A ratchet pawl in a hand tool turns with this shaft, and the user must be able to turn it from the front by hand to break off a stroke. From the middle plane, the supporting cheeks lie at 6.65 to 8.65 mm on both sides with 6 mm holes, and the pawl between them reaches 6.45 mm each way; its hole is 6 mm round with two flats 5.1 mm apart. The pawl loads the shaft with up to 9 kN across its axis, a little play does no harm here, the shaft must come out for repair, and 20,000 are needed a year.

Making the release stud and the shaft one piece saves a joint that would have to carry the turning force. The stud is the smooth front end, 6 mm proud; oily fingers may slip.

The shaft is cold formed in 42CrMo4 and hardened to 48 HRC. The joint tolerates play, so it is not ground: 5.85 mm in a 6 mm hole. Both cheeks support it, and 9 kN over a round section of 26.9 mm² and a flatted one of 25.1 mm² gives about 175 MPa in shear.

Flats 5 mm apart run from the pawl's front face to the rear, so the shaft slides through the pawl from the front. Where they end, a shoulder stops against the pawl and keeps the shaft from passing through. The rear tip is 5 mm round, to fit the same hole. It has a rolled groove 4 mm in diameter for a DIN 6799 clip, with 0.3 mm of end play behind the cheek.

The part in FreeCAD (millimetres):

```python
"""Pawl shaft."""

import FreeCAD as App
import Part
from FreeCAD import Vector

PIN_BORE = 6
END_PLAY = 0.3
GAP = 0.05
JAW_T = 8.5
SHEET = 2
SIDE_PLAY = 0.2
INSIDE = JAW_T / 2 + SIDE_PLAY
OUTSIDE = INSIDE + SHEET
STEP = SHEET + SIDE_PLAY
COVER_FACE = OUTSIDE + STEP
STUD_OUT = 6
STUD_PLAY = 0.15
PAWL_T = 2 * OUTSIDE
FLATS, SHOULDER = 5, PAWL_T / 2 + GAP  # two flats on the shaft turn the pawl
PIN_CHAMFER = 0.4
SHAFT_CLIP = (4, 9, 0.7)
PIN_END = 1.8
STUD_R, STUD_TOP = (PIN_BORE - STUD_PLAY) / 2, COVER_FACE + STUD_OUT
STUD = [(0, STUD_TOP), (STUD_R - PIN_CHAMFER, STUD_TOP), (STUD_R, STUD_TOP - PIN_CHAMFER), (STUD_R, -COVER_FACE - END_PLAY)]


def clipped_end(radius, face, clip):
    """The corners (r, z) of a pin's end, with the clip's groove behind a stack whose faces lie at plus and minus face."""
    top = -face - END_PLAY
    bottom = top - clip[2] - GAP
    end = bottom - PIN_END
    return [(radius, top), (clip[0] / 2, top), (clip[0] / 2, bottom), (radius, bottom),
            (radius, end + PIN_CHAMFER), (radius - PIN_CHAMFER, end), (0, end)]


corners = STUD + clipped_end(FLATS / 2, COVER_FACE, SHAFT_CLIP)[1:]
points = [Vector(r, 0, z) for r, z in corners]
profile = Part.Face(Part.makePolygon(points + points[:1]))
shaft = profile.revolve(Vector(0, 0, 0), Vector(0, 0, 1), 360)

bottom = STUD[-1][1]
length = SHOULDER - bottom
flats = Part.makeCylinder(PIN_BORE, length, Vector(0, 0, bottom)).cut(
    Part.makeBox(PIN_BORE, FLATS, length, Vector(-PIN_BORE / 2, -FLATS / 2, bottom))
)

result = shaft.cut(flats)
Part.show(result)
```
